- Short lengthwise member in the floor frame of a 250 kg greenhouse robot. Two of them carry each axle's pivot.
- It bridges two 40 mm square cross tubes whose facing sides are 211 mm apart. Measure from the one nearer the robot's end.
- The axle's centre line lies at 65 mm. Two 8 mm thick plates, centred 41 mm either side of that line, are joined for good to its inner side and hold the pivot.
- At 65 mm, the underside must take an M8 stud or screw from below.
- Worst load: on pipe rails, one wheel hangs free and the axle pushes up at that point with 3 kN.
- The deck lies on top of the frame, so nothing may stand above the cross tubes.
- Humid air and drips.
- 240 a year.

The piece has to lie flush with 40 mm cross tubes and offer a flat side for two welded plates, so it is the same kind of tube: 40 × 40 × 3 mm S235, sawn square to 211 mm and welded in at both ends.

The 3 kN push at 65 mm bends it with 3,000 × 65 × 146 / 211 = 135 N m. With the hole taken off the underside, about 3,900 mm³ of section modulus remains, so the stress is about 35 MPa.

A 3 mm wall holds little more than two turns of M8. The underside therefore has an 11 mm hole for a steel rivet nut, through that wall only. The nut goes in after coating, so the hole is masked.

CAD program (build123d, mm):

```python
"""Stringer. The origin lies over the axle."""

import math
from build123d import *

X, Y, Z = Vector(1, 0, 0), Vector(0, 1, 0), Vector(0, 0, 1)
RIVET_NUT = {4: (6, 9, 10, 5.5), 5: (7, 7.9, 11.9, 6.4), 6: (9, 13, 14, 7.5), 8: (11, 16, 16.5, 8.5)}  # hole, head, length, start of the thread
TUBE, TUBE_WALL, TUBE_R = 40, 3, 4
BEARER_Y, CROSS_Y = (45, 485), (296, 694, 945, 1075)
STRINGER_L = CROSS_Y[0] - BEARER_Y[0] - TUBE
AXLE_Y = (130, 860)


def outline(corners):
    """A face through the corners (u, v) or (u, v, radius)."""
    points, turns, edges = [Vector(c[0], c[1]) for c in corners], [], []
    for k, (p, c) in enumerate(zip(points, corners)):
        a, b = (points[k - 1] - p).normalized(), (points[(k + 1) % len(points)] - p).normalized()
        r, half = c[2] if len(c) > 2 else 0, math.radians(a.get_angle(b)) / 2
        turns.append((p + a * (r / math.tan(half)), p + (a + b).normalized() * (r / math.sin(half) - r), p + b * (r / math.tan(half))) if r else (p,))
    for turn, following in zip(turns, turns[1:] + turns[:1]):
        if len(turn) == 3:
            edges.append(Edge.make_three_point_arc(*turn))
        if (following[0] - turn[-1]).length > 1e-6:
            edges.append(Edge.make_line(turn[-1], following[0]))
    face = Face(Wire(edges))
    return face if face.normal_at().Z > 0 else -face


def oblong(w, h, r=0, at=(0, 0)):
    return outline([(at[0] + u * w / 2, at[1] + v * h / 2, r) for u, v in ((-1, -1), (1, -1), (1, 1), (-1, 1))])


def tube(w, h, wall, r):
    return oblong(w, h, r) - (oblong(w - 2 * wall, h - 2 * wall, r - wall) if r > wall else oblong(w - 2 * wall, h - 2 * wall))


def facing(at, z=Z, x=None):
    """The place at a point whose z axis runs along z."""
    return Location(Plane(origin=at, z_dir=z, x_dir=x or (Y if abs(Vector(z).normalized().X) > 0.9 else X)))


def holes(d, points, axis=Z, depth=None):
    with Locations(*[facing(p, axis) for p in points]):
        Hole(d / 2, depth)


start = BEARER_Y[0] + TUBE / 2 - AXLE_Y[0]
with BuildPart() as stringer:
    extrude(Plane.XZ.offset(-start - STRINGER_L) * tube(TUBE, TUBE, TUBE_WALL, TUBE_R), STRINGER_L)
    holes(RIVET_NUT[8][0], [(0, 0, -TUBE / 2)], Z, 2 * TUBE_WALL)

result = stringer.part
```
